Design the watertight body of a 4.6 kg inspection rover that floats outdoors at -20 to 40 °C; it displaces nearly 5 litres between tyres whose inner faces stand at x ±82, and we build 80 a year with no large tooling. From the floor under its middle (x left, y aft), four drives enter on 40.8 mm O-ringed spigots at y ±105, z 85, flanged at x ±80 with M3 screws 25 mm fore, aft and above, their 37 mm motors reaching x ±4; the turret's 45.8 mm O-ringed cartridge rises at y -28 to a flange at z 155 (four M3, 57 mm circle), and a 144 x 168 x 1.5 mm electronics plate closes the belly at z 60 with 14 M3 screws (x ±67 at y ±22 and ±66, y ±79 at x 0 and ±42). The deck at z 165 takes a battery tray (M3 at x -54/42, y 70.5/94.5), power socket (68, 25), antennas (±70, 47.5), strap (±72.5, 126), status lamp (56, -110) and pressure vent (0, 123); lamps sit at x ±61, z 146 on both ends, an accessory mount between the front pair.

Eighty hulls don't pay for a large mould, so I print it in PA12 and paint it to seal the pores. O-rings need rounder, smoother bores than a print gives: the four 41 mm drive bores, the 46 mm turret bore and the hatch seat are printed heavy and machined.

The hull is 360 mm long and 150 wide beside the tyres, which leaves 7 mm, and flares to 160 at the deck, which leaves just under 6 beside the tyres' shoulders. That displaces about 4.9 litres. The skin is 2 mm, with frames 2 mm thick, 6 deep under the deck and 3 down the sides. Under the turret the deck grows to 3.5 mm, and to 10 round the cartridge.

Each motor lies in a cradle behind its socket. The belly opening is 112 x 136 mm, with a 4 mm flange and a coaming that keeps it flat between screws. A 1.5 mm groove squeezes a 2 mm cord by a quarter. Threads are inserts in blind bosses, so no deck screw opens a leak. Both ends slope at 52 degrees, and a ramp between the lamp blocks carries the accessory mount.

The model, in build123d:

```python
"""Hull. With stock it is the hull as printed: heavy in the five seal bores and on the hatch seat, and without the seal's groove."""

import math
from build123d import *

TYRE_R = 78
WHEELBASE = 210
PAN_Y = -28
HULL_W, HULL_END, DECK_Z, BELLY_Z, BELLY_END = 160, 180, 165, 60, 121
NOSE_TOP, NOSE_Z, NOSE_R, CROWN_Y, CHINE, FOREFOOT_R, DECK_EDGE = 155.5, 136, 2, 126, 1.5, 12, 1
BEAM, FLARE_Z = 150, 115  # the sides stand 7 clear of the tyres' lugs, and flare out to the deck from this height
RAMP_Y, RAMP_Z, RAMP_W, BLOCK_EDGE = 134, 137, 100, 0.8
RAMP_ANGLE = math.degrees(math.atan2(DECK_Z - RAMP_Z, HULL_END - RAMP_Y))
WALL, RIB_T, RIB_H, RIB_YS = 2, 2, 6, (-105, -74, 40, 70, 105)
DECK_PAD_T, DECK_PAD_YS, COAMING_T, COAMING_H = 3.5, (-74, 15), 2.5, 6
CABLE_EYE_X, CABLE_EYE_YS, CABLE_EYE_Z, CABLE_EYE_D = 67.5, (-20, 40), 120, 6
HATCH_W, HATCH_L, HATCH_R, FLANGE_T = 112, 136, 8, 4
CORD_LAND = 4
GROOVE_W = 2.7
GROOVE_H = 1.5
PLATE_W = 144
PLATE_L = 168
PLATE_T = 1.5
PLATE_R = 10
BELLY_HOLES = [(s * 67, y) for s in (-1, 1) for y in (-66, -22, 22, 66)] + [(x, s * 79) for s in (-1, 1) for x in (-42, 0, 42)]
INSERT_D = 4
INSERT_HOLE = 7.5
BOSS_D = 9
BOSS_L = 9.5
PRINT_GAP = 0.3
BOND_GAP = 0.1
MOTOR_X = 73.5
MOTOR_OFF = 7
MOTOR_D = 37
SOCKET_D, SOCKET_WALL, CRADLE_X = 41, 3, 58
SPIGOT_L = HULL_W / 2 - MOTOR_X
HOUSING_PCD = 50
PAN_BOSS_Z = 155
PAN_BOSS_D = 67
PAN_HOLE = 46
PAN_FLANGE_PCD = 57
NOSE_WIRE_Y = 171
NOSE_WIRE_Z = 149
WIRE_HOLE = 3
WIRE_BOSS_D = 7
WIRE_BOSS_L = 4
BATTERY_Y = 82.5
RUNNER_YS = (BATTERY_Y - 12, BATTERY_Y + 12)  # the two rows of the battery tray's screws
HOLDER_HOLES = [(x, y) for x in (-54, 42) for y in RUNNER_YS]
ANTENNA_X = 70
ANTENNA_Y = 47.5
XT60_AT = (68, 25)
XT60 = (8, 15.5)
STATUS_AT = (56, -110)
VENT_AT = (0, 123)
VENT_D = 6
XT60_FLANGE, XT60_HOLE_Y = (12, 31, 2.5), 11.5  # flush in the deck, which takes the push of plugging in
STRAP_Y = 126
STRAP_X = 72.5
MOUNT_Y = 157
MOUNT_HOLE_Y = 16.5
UP, DOWN = (Align.CENTER, Align.CENTER, Align.MIN), (Align.CENTER, Align.CENTER, Align.MAX)
SIDES, CUT = (-1, 1), Mode.SUBTRACT


def circle_of(d, angles, centre=(0, 0)):
    return [(centre[0] + d / 2 * math.cos(math.radians(a)), centre[1] + d / 2 * math.sin(math.radians(a))) for a in angles]


HOUSING_HOLES = circle_of(HOUSING_PCD, (0, 90, 180), (0, MOTOR_OFF))
PAN_FLANGE_HOLES = circle_of(PAN_FLANGE_PCD, (45, 135, 225, 315))
CORNERS = {"front right": (-1, -1), "rear right": (-1, 1), "front left": (1, -1), "rear left": (1, 1)}
DRIVES = [Plane((s * MOTOR_X, e * WHEELBASE / 2, TYRE_R), (0, s, 0), (s, 0, 0)).location for s, e in CORNERS.values()]
RAMP = Pos(0, -RAMP_Y, DECK_Z) * Rot(RAMP_ANGLE, 0, 0) * Pos(0, -(MOUNT_Y - RAMP_Y) / math.cos(math.radians(RAMP_ANGLE)), 0)
FLIP = Rot(180, 0, 0)
HOUSING_INSERTS = [drive * Pos(x, y, SPIGOT_L) for drive in DRIVES for x, y in HOUSING_HOLES]
XT60_SCREWS = [Pos(XT60_AT[0], XT60_AT[1] + s * XT60_HOLE_Y, DECK_Z) for s in SIDES]
HULL_INSERTS = ([Pos(x, y, BELLY_Z + PLATE_T) * FLIP for x, y in BELLY_HOLES]
                + HOUSING_INSERTS
                + [Pos(x, y + PAN_Y, PAN_BOSS_Z) * FLIP for x, y in PAN_FLANGE_HOLES]
                + [Pos(x, y, DECK_Z) for x, y in HOLDER_HOLES + [(s * STRAP_X, STRAP_Y) for s in SIDES]]
                + [RAMP * Pos(0, s * MOUNT_HOLE_Y, 0) for s in SIDES]
                + [screw * Pos(0, 0, -XT60_FLANGE[2]) for screw in XT60_SCREWS])
NOSE_WIRES = [Pos(s * RAMP_W / 2, e * NOSE_WIRE_Y, NOSE_WIRE_Z) * Rot(0, 90 * s, 0) for s, e in CORNERS.values()]


def hull_body(inset):
    """The hull's skin, or with an inset the room inside it."""
    with BuildPart() as body:
        with BuildSketch(Plane.YZ) as side:
            with BuildLine():
                Polyline((0, BELLY_Z), (BELLY_END, BELLY_Z), (HULL_END, NOSE_Z), (HULL_END, NOSE_TOP))
                deck = Line((0, DECK_Z), (CROWN_Y, DECK_Z))
                TangentArc(deck @ 1, (HULL_END, NOSE_TOP), tangent=deck % 1)
                mirror(about=Plane.YZ)
            make_face()
            fillet(side.vertices().group_by(Axis.Y)[0], FOREFOOT_R)
            if inset:
                offset(amount=-inset, kind=Kind.INTERSECTION)
            else:
                fillet(side.vertices().filter_by(lambda v: abs(v.Y - NOSE_Z) < 0.01), NOSE_R)
        extrude(amount=HULL_W, both=True)
        with BuildSketch(Plane.XZ):
            with BuildLine():
                wall = Line((BEAM / 2 - inset, 0), (BEAM / 2 - inset, FLARE_Z))
                flare = TangentArc(wall @ 1, (HULL_W / 2 - inset, DECK_Z), tangent=wall % 1)
                Polyline(flare @ 1, flare @ 1 + (0, WALL), (0, DECK_Z + WALL))
                Line((0, 0), wall @ 0)
                mirror(about=Plane.YZ)
            make_face()
        extrude(amount=2 * HULL_END, both=True, mode=Mode.INTERSECT)
        if not inset:
            sheer = [edge for edge in body.edges() if abs(edge.center().X) > BEAM / 2 and edge.center().Z > NOSE_TOP]
            chamfer(sheer, DECK_EDGE)
            with BuildSketch(Plane.XZ):
                with Locations(*[(s * BEAM / 2, BELLY_Z) for s in SIDES]):
                    RegularPolygon(CHINE, 4)
            extrude(amount=HULL_END, both=True, mode=CUT)
        drop = inset / math.cos(math.radians(RAMP_ANGLE))
        with BuildSketch(Plane.YZ):  # ramps between the lamp blocks; the stern repeats the bow
            Polygon((RAMP_Y, DECK_Z - drop), (HULL_END, RAMP_Z - drop), (HULL_END, DECK_Z), (2 * RAMP_Y - HULL_END, 2 * DECK_Z - RAMP_Z - drop), align=None)
            mirror(about=Plane.YZ)
        extrude(amount=RAMP_W / 2 + inset, both=True, mode=CUT)
        if not inset:  # the lamp blocks' inner and front edges
            inner = body.edges().filter_by(GeomType.CIRCLE).filter_by(lambda edge: abs(abs(edge.center().X) - RAMP_W / 2) < 0.01 and edge.center().Z > NOSE_TOP)
            fillet(inner + body.edges().filter_by(Axis.X).filter_by(lambda edge: abs(edge.center().Z - NOSE_TOP) < 0.01), BLOCK_EDGE)
    return body.part


def cord_path(grow):
    with BuildSketch() as loop:
        RectangleRounded(HATCH_W + 2 * (CORD_LAND + grow), HATCH_L + 2 * (CORD_LAND + grow), HATCH_R + CORD_LAND + grow)
    return loop.sketch


stock = 0

seat = BELLY_Z + PLATE_T
with BuildPart() as room:
    add(hull_body(WALL))
    with Locations((0, 0, seat + FLANGE_T)):  # hatch flange
        Box(HULL_W, PLATE_L + 2 * WALL, 2 * FLANGE_T, align=DOWN, mode=CUT)
    with BuildSketch(*[Plane.XZ.offset(-y) for y in RIB_YS]):  # frames under the deck and down the sides
        with Locations((0, DECK_Z)):
            Rectangle(HULL_W, DECK_Z - BELLY_Z, align=(Align.CENTER, Align.MAX))
        with Locations((0, DECK_Z - WALL - RIB_H)):
            RectangleRounded(BEAM - 2 * (WALL + RIB_H / 2), 2 * DECK_Z, 15, align=(Align.CENTER, Align.MAX), mode=CUT)
    extrude(amount=RIB_T / 2, both=True, mode=CUT)
    with BuildSketch(Plane.XY.offset(seat + FLANGE_T)):  # coaming, which keeps the flange flat between the screws
        RectangleRounded(HATCH_W + 2 * COAMING_T, HATCH_L + 2 * COAMING_T, HATCH_R + COAMING_T)
    extrude(amount=COAMING_H, mode=CUT)
    with Locations((0, DECK_PAD_YS[0], DECK_Z)):  # the deck is thicker under the turret
        Box(HULL_W, DECK_PAD_YS[1] - DECK_PAD_YS[0], DECK_PAD_T, align=(Align.CENTER, Align.MIN, Align.MAX), mode=CUT)
    with BuildSketch(*[Plane.XZ.offset(-y) for y in CABLE_EYE_YS]):  # open eyes keep the long cables off the gears under the turret
        with Locations((CABLE_EYE_X, CABLE_EYE_Z)):
            Circle(CABLE_EYE_D / 2 + RIB_T)
            Rectangle(HULL_W / 2 - CABLE_EYE_X, CABLE_EYE_D + 2 * RIB_T, align=(Align.MIN, Align.CENTER))
            Circle(CABLE_EYE_D / 2, mode=CUT)
            Rectangle(1.8, CABLE_EYE_D, align=(Align.CENTER, Align.MIN), mode=CUT)
        mirror(about=Plane.YZ)
    extrude(amount=RIB_T, both=True, mode=CUT)
    with Locations((0, PAN_Y, PAN_BOSS_Z)):
        Cylinder(PAN_BOSS_D / 2, DECK_Z - PAN_BOSS_Z, align=UP, mode=CUT)
    with Locations((*XT60_AT, DECK_Z)):
        Box(*[size + 2 * WALL for size in XT60_FLANGE[:2]], XT60_FLANGE[2] + WALL, align=DOWN, mode=CUT)
    with Locations(*HULL_INSERTS):
        Cylinder(BOSS_D / 2, BOSS_L, align=DOWN, mode=CUT)
    with Locations(*NOSE_WIRES):
        Cylinder(WIRE_BOSS_D / 2, WIRE_BOSS_L, align=UP, mode=CUT)
with BuildPart() as hull:
    add(hull_body(0))
    add(room.part, mode=CUT)
    with Locations(*HOUSING_INSERTS):
        Cylinder(BOSS_D / 2, BOSS_L, align=DOWN)
    with Locations(*[drive * Pos(0, MOTOR_OFF, SPIGOT_L) for drive in DRIVES]):  # motor cradles and sockets
        Cylinder(SOCKET_D / 2 + SOCKET_WALL, BOSS_L, align=DOWN)
        Cylinder(MOTOR_D / 2 + SOCKET_WALL, HULL_W / 2 - CRADLE_X, align=DOWN)
        Cylinder(SOCKET_D / 2 - stock, SPIGOT_L + 0.5, align=DOWN, mode=CUT)
        Cylinder(MOTOR_D / 2 + PRINT_GAP, HULL_W / 2 - CRADLE_X, align=DOWN, mode=CUT)
        Cone(SOCKET_D / 2, SOCKET_D / 2 + 0.6, 1, align=DOWN, mode=CUT)
    with Locations((0, PAN_Y, PAN_BOSS_Z)):
        Cylinder(PAN_HOLE / 2 - stock, DECK_Z - PAN_BOSS_Z, align=UP, mode=CUT)
        Cone(PAN_HOLE / 2 + 0.6, PAN_HOLE / 2, 1, align=UP, mode=CUT)
    with BuildSketch(Plane.XY.offset(BELLY_Z)):  # the hull opens from below
        RectangleRounded(PLATE_W + 2 * PRINT_GAP, PLATE_L + 2 * PRINT_GAP, PLATE_R + PRINT_GAP)
    extrude(amount=PLATE_T - stock, mode=CUT)
    with BuildSketch(Plane.XY.offset(BELLY_Z)):
        RectangleRounded(HATCH_W, HATCH_L, HATCH_R)
    extrude(amount=PLATE_T + FLANGE_T + COAMING_H, mode=CUT)
    if not stock:
        with BuildSketch(Plane.XY.offset(seat)):
            add(cord_path(GROOVE_W / 2))
            add(cord_path(-GROOVE_W / 2), mode=CUT)
        extrude(amount=GROOVE_H, mode=CUT)
    with Locations(*[insert * Pos(0, 0, stock) for insert in HULL_INSERTS]):
        Cylinder(INSERT_D / 2, INSERT_HOLE + stock, align=DOWN, mode=CUT)
    with Locations((*XT60_AT, DECK_Z)):
        Box(*[size + 2 * PRINT_GAP for size in XT60_FLANGE[:2]], XT60_FLANGE[2], align=DOWN, mode=CUT)
        Box(*[size + 2 * BOND_GAP for size in XT60], 2 * BOSS_L, align=DOWN, mode=CUT)
    with BuildSketch(Plane.XY.offset(DECK_Z)):
        with Locations(*[(s * ANTENNA_X, ANTENNA_Y) for s in SIDES]):
            Circle(3.3)
        with Locations(VENT_AT):
            Circle(VENT_D / 2 + BOND_GAP)
        with Locations(STATUS_AT):
            Circle(2 + BOND_GAP)
    extrude(amount=-WALL, mode=CUT)
    with Locations(*NOSE_WIRES):  # for the lamp wires
        Cylinder(WIRE_HOLE / 2, 2 * WIRE_BOSS_L, mode=CUT)

result = hull.part
```
